- Closes the screw opening in a moulded cap on a pool's rim, and comes out again for service.
- Datum: the recess's inner end; lengths run outward from it.
- Recess: 50.5 mm wide at the inner end, widening to about 64.5 mm at the nose, 116 mm on. Its floor is gently arched, then rounds over the nose and runs down to the cap's lower edge.
- Sockets: two slots through the floor, 3.65 x 15 mm at their lower end, one flush with each side wall, 77 mm from the inner end. Each ends in a square edge 16 mm under the floor.
- The face should lie 2 mm above the recess's floor.
- Load: fingers and weather only; it must not fall out.
- Sun and frost, -30 to 50 °C.
- 160,000 a year.

Nothing pulls on this piece, so it can be a 2 mm shell that snaps in without a tool. It is injection moulded in ASA for the sun. The shell repeats the recess's arch and nose and rests on its floor, which supports the thin face. A gap of 0.7 mm at the sides and the inner end lets it drop in and admits a blade.

Two legs, 12 mm wide and 1.7 mm thick just above the barb, go down into the sockets. Each has a barb 1.3 mm high with a square back, which catches under the socket's edge and does not slip out by itself. To enter, a leg bends about 1.15 mm over 16 mm. That strains it by 1.5 x 1.8 x 1.15 / 16² = 1.2 per cent, low enough for repeated use. To free the plug, a blade in the gap presses the legs back.

The model, in CadQuery:

```python
"""Cover plug: the cover is the cap. y runs outward and z up; the recess's inner end is at y = 41.3, its floor there at z = 10.2."""

import math
import cadquery as cq

REACH = 200  # of cuts that pass right through a piece
PLUG_T = 2
DRAFT = 0.6
SHUT = 3
SPLIT = -47  # the cap's lower edge, where the plug ends too
LEG_W, LEG_T, LEG_L, LEG_PLAY = 12, 1.6, 25, 0.15  # the plug's snap legs
BARB, BARB_L, BARB_LAND = 1.3, 5.5, 0.6  # a barb's back is square; a blade in the seam presses its leg back
COVER_PLAN = [(57, -45), (80, 162)]
CROWN_AT, CROWN_R, CROWN_BACK, BROW_R, BROW_ANGLE = (65, 15), 370, -25.5, 45, 8.4
BAND, BAND_FLARE = [(27, 2, 0), (33, 0, 0), (39, 0, 0.65), (47, 17, 0.65)], 3.5  # the cap's raised band: only its first depth, 2 under the crown, and its flare in degrees count here
PLUG_SINK, PLUG_BACK, PLUG_HALF, PLUG_GAP = BAND[0][1], 42, 22, 0.7
CATCH_Y = 118
CATCH_Z = -9


def tan(degrees):
    return math.tan(math.radians(degrees))


def polar(centre, radius, degrees):
    """The point of a circle so many degrees past its top."""
    angle = math.radians(degrees)
    return centre[0] + radius * math.sin(angle), centre[1] + radius * math.cos(angle)


def crown(depth):
    """Side view of the cover's raised band, so far under its top."""
    centre = (CROWN_AT[0], CROWN_AT[1] - CROWN_R)
    brow, low = polar(centre, CROWN_R - BROW_R, BROW_ANGLE), 2 * SPLIT
    back_angle = math.degrees((CROWN_BACK - CROWN_AT[0]) / CROWN_R)
    start = polar(centre, CROWN_R - depth, back_angle)
    knee, nose = polar(brow, BROW_R - depth, BROW_ANGLE), polar(brow, BROW_R - depth, 90 - SHUT)
    return (
        cq.Workplane("YZ")
        .moveTo(*start)
        .threePointArc(polar(centre, CROWN_R - depth, (back_angle + BROW_ANGLE) / 2), knee)
        .threePointArc(polar(brow, BROW_R - depth, (BROW_ANGLE + 90 - SHUT) / 2), nose)
        .lineTo(nose[0] + (nose[1] - low) * tan(SHUT), low)
        .lineTo(start[0] + BROW_R, low)
        .close()
    )


def under_crown(depth):
    return crown(depth).extrude(COVER_PLAN[1][0], both=True)


def plug_outline(grow):
    """What the cover's plug fills in plan, wider toward the top."""
    corners = [(PLUG_HALF + y * tan(BAND_FLARE) + grow, y) for y in (PLUG_BACK - grow, REACH)]
    sections = []
    for z in (2 * SPLIT, -SPLIT):
        right = [(x + z * tan(DRAFT), y - z * tan(DRAFT), z) for x, y in corners]
        left = [(-x, y, z) for x, y, z in right[::-1]]
        sections.append(cq.Wire.makePolygon(right + left, close=True))
    return cq.Workplane(obj=cq.Solid.makeLoft(sections, True))


def snap_leg():
    """It hangs down, with its barb toward +x, under z = 0."""
    lean = LEG_L * tan(DRAFT)
    sides = (
        cq.Workplane("YZ")
        .polyline([(s * (LEG_W / 2 + z * tan(SHUT)), z) for s, z in ((1, -BARB_L), (1, LEG_L), (-1, LEG_L), (-1, -BARB_L))])
        .close()
        .extrude(LEG_W, both=True)
    )
    return (
        cq.Workplane("XZ")
        .polyline([(-lean, LEG_L), (-LEG_T - 2 * lean, LEG_L), (-LEG_T, -BARB_L), (-BARB_LAND, -BARB_L), (BARB, -BARB_LAND), (BARB, 0), (0, 0)])
        .close()
        .extrude(LEG_W, both=True)
        .intersect(sides)
    )


def cover_catches():
    """Where the barbs of the cover's plug lie."""
    x = PLUG_HALF + CATCH_Y * tan(BAND_FLARE) + CATCH_Z * tan(DRAFT) + PLUG_GAP - LEG_PLAY
    return [
        cq.Location((x, CATCH_Y, CATCH_Z), (0, 0, 1), -BAND_FLARE),
        cq.Location((-x, CATCH_Y, CATCH_Z), (0, 0, 1), 180 + BAND_FLARE),
    ]


top, under, outline, leg = under_crown(PLUG_SINK), under_crown(PLUG_SINK + PLUG_T), plug_outline(0), snap_leg()
plug = outline.cut(under)
for catch in cover_catches():
    plug = plug.union(leg.val().moved(catch))
above_split = cq.Workplane("XY", origin=(0, 0, SPLIT)).rect(2 * REACH, 2 * REACH).extrude(REACH)
plug = plug.intersect(top).intersect(above_split)

result = plug
```
